Three oil hoses rest on a small post with two legs, and pull it sideways as a robot moves. This part ties the legs together part-way up.

- The legs are 30 mm square tubes with 2.5 mm walls, parallel, 180 mm apart between centres and 720 mm long. A foot plate and a top bar join their ends.
- Datum: the legs' lower ends. The legs lean 13° from upright, square to the plane they share. The tie sits 420 mm up, measured along the legs, and centred on them.
- Side pull at the top: 300 N, in the plane of the legs, either way.
- Nothing may stand out in front of the legs or behind them, where hoses could rub.
- It stands indoors, in oil mist.
- 300 a year.

The pull makes the frame rack, so the tie bends at its ends more than it stretches. A closed section suits that, and the legs' own 30 x 30 x 2.5 mm tube gives one stock size and faces that lie flush.

Sawn square to 150 mm, it fits exactly between the legs: 180 - 30. Both ends are welded all round, then the post is painted.

With the legs bending to and fro about the middle of each length, the moment at each end of the tie is 300/2 x (420/2 + 300/2) = 54,000 N mm. With its rounded corners the tube's section modulus is about 2,100 mm³, so it sees 26 MPa. A thinner tube would carry this too, but would need its own stock and thinner welds.

CAD program (build123d, mm):

```python
"""Post rung: the tie between the legs. The origin is its middle, 420 mm up the legs; Z runs from leg to leg, and Y up along them."""

import math
from build123d import *

POST_GAP = 180
POST_TUBE = (30, 2.5)


def outline(plane, corners):
    """A closed figure through corners (u, v) or (u, v, radius)."""
    points, runs = [Vector(c[0], c[1]) for c in corners], []
    for k, corner in enumerate(corners):
        p = points[k]
        if len(corner) < 3:
            runs.append((p,))
            continue
        a, b = (points[k - 1] - p).normalized(), (points[(k + 1) % len(points)] - p).normalized()
        half = math.acos(a.dot(b)) / 2
        back = corner[2] / math.tan(half)
        runs.append((p + a * back, p + (a + b).normalized() * (corner[2] / math.sin(half) - corner[2]), p + b * back))
    return figure(plane, runs)


def figure(plane, runs):
    """Points and three-point arcs, joined by lines to a face that looks the way of its plane."""
    runs = [[plane.from_local_coords(Vector(p)) for p in run] for run in runs]
    edges = []
    for run, after in zip(runs, runs[1:] + runs[:1]):
        if len(run) == 3:
            edges.append(Edge.make_three_point_arc(*run))
        if (after[0] - run[-1]).length > 1e-6:
            edges.append(Edge.make_line(run[-1], after[0]))
    face = Face(Wire(edges))
    return face if face.normal_at().dot(plane.z_dir) > 0 else figure(plane, [[plane.to_local_coords(p) for p in run[::-1]] for run in runs[::-1]])


def pad(plane, u0, u1, v0, v1, r=0):
    return outline(plane, [(u, v, r) if r else (u, v) for u, v in ((u0, v0), (u1, v0), (u1, v1), (u0, v1))])


def panel(plane, w, h, r=0, at=(0, 0)):
    return pad(plane, at[0] - w / 2, at[0] + w / 2, at[1] - h / 2, at[1] + h / 2, r)


def square_tube(plane):
    size, wall = POST_TUBE
    return panel(plane, size, size, 2 * wall) - panel(plane, size - 2 * wall, size - 2 * wall, wall)


with BuildPart() as rung:
    extrude(square_tube(Plane.XY), (POST_GAP - POST_TUBE[0]) / 2, both=True)

result = rung.part
```
